The foot of a moving bridge straddles a stone rail and is boxed in by two sheet covers. Both ends of that box are open and need closing, while the rail runs through.

Datum: the rail's centre line, on the table top; x right, z up.

- Box outline: x from -151 to 106.5, top at 136.5.
- Rail: x ±70, 65 high.
- Scale strip on the rail, with a magnet beside it: x from -59 to -15, top at 80.
- M3 nuts in the covers' tabs at (-132, 123), (-132, 20), (77, 123) and (94, 80).

The bridge moves at 200 mm/s and must never rub. Air from the bearings has to escape. There is no load beyond handling. Two per machine, one at each end, so 120 a year.

With no load to carry, this is a flat closing plate: 2 mm aluminium 5052, laser-cut, tumbled and powder coated. No bend is needed, because the covers bring the tabs.

The outline matches the box and stops 5 mm above the table. The opening follows the rail with 3 mm at its sides and top, and steps up over the scale strip with 6 mm above it. That leaves the bearings' air a way out, and keeps fingers and coarse chips out of the box; beyond the box the strip lies bare.

The step's left edge is at x = -62, 3 mm from the magnet, and left of it the opening stops at a height of 68, as it does on the right. A plainer step, run on to the opening's left edge at x = -73, would leave a hole 21 mm high and 14 mm wide beside the magnet, or 18 mm beside the bare strip, through which a finger gets into the moving foot. With the edge at -62, 7 mm stay open beside the bare strip, which stops a finger at its tip.

Above the step, 50 mm of plate still joins the two sides, so the plate stays stiff enough to handle. The inner corners of the step have a 2 mm radius and the upper outer corners 3 mm, to follow the bent covers.

The four holes are plain 3.4 mm and nothing is countersunk. Either face can point outward, so one part serves both ends.

CAD program (CadQuery, mm):

```python
"""Foot end plate. x counts from the table's middle, so the rail's centre line is at x = 425; z counts from the table top."""

import cadquery as cq

RAIL_X = (355, 495)
RAIL_H = 65
SPAR_X = (370, 410)
MARK_SIZE = (4, 44, 10)  # the magnet, on the strip's left side
BOX_X = (274, 531.5)
BOX_Z = (5, 136.5)
COVER_T = 1.5
END_PLATE_T = 2
BOX_SCREWS = {"inner": [(293, 123), (293, 20)], "outer": [(502, 123), (519, 80)]}
BOX_RAIL_GAP, BOX_STRIP_TOP = 3, 86
CLEAR = {3: 3.4, 4: 4.5, 5: 5.5, 6: 6.6, 8: 9}

END_PLATE_SCREWS = [at for side in BOX_SCREWS.values() for at in side]


def make_foot_end_plate():
    left, right, top, strip = RAIL_X[0] - BOX_RAIL_GAP, RAIL_X[1] + BOX_RAIL_GAP, RAIL_H + BOX_RAIL_GAP, SPAR_X[1] + BOX_RAIL_GAP
    mark = SPAR_X[0] - MARK_SIZE[0] - BOX_RAIL_GAP  # a step that ran on to the left edge would let a finger in
    plate = (
        cq.Workplane("XZ")
        .polyline([(BOX_X[0], BOX_Z[0]), (left, BOX_Z[0]), (left, top), (mark, top), (mark, BOX_STRIP_TOP), (strip, BOX_STRIP_TOP), (strip, top), (right, top), (right, BOX_Z[0]),
                   (BOX_X[1], BOX_Z[0]), (BOX_X[1], BOX_Z[1]), (BOX_X[0], BOX_Z[1])])
        .close()
        .extrude(-END_PLATE_T)
    )
    plate = plate.edges("|Y and >Z").fillet(2 * COVER_T)
    # the corners of the opening for the rail and the strip
    plate = plate.edges("|Y").filter(lambda e: top - 1 < e.Center().z < BOX_STRIP_TOP + 1).fillet(2)
    screws = cq.Workplane("XZ").pushPoints(END_PLATE_SCREWS).circle(CLEAR[3] / 2).extrude(-END_PLATE_T)
    return plate.cut(screws)


result = make_foot_end_plate()
```
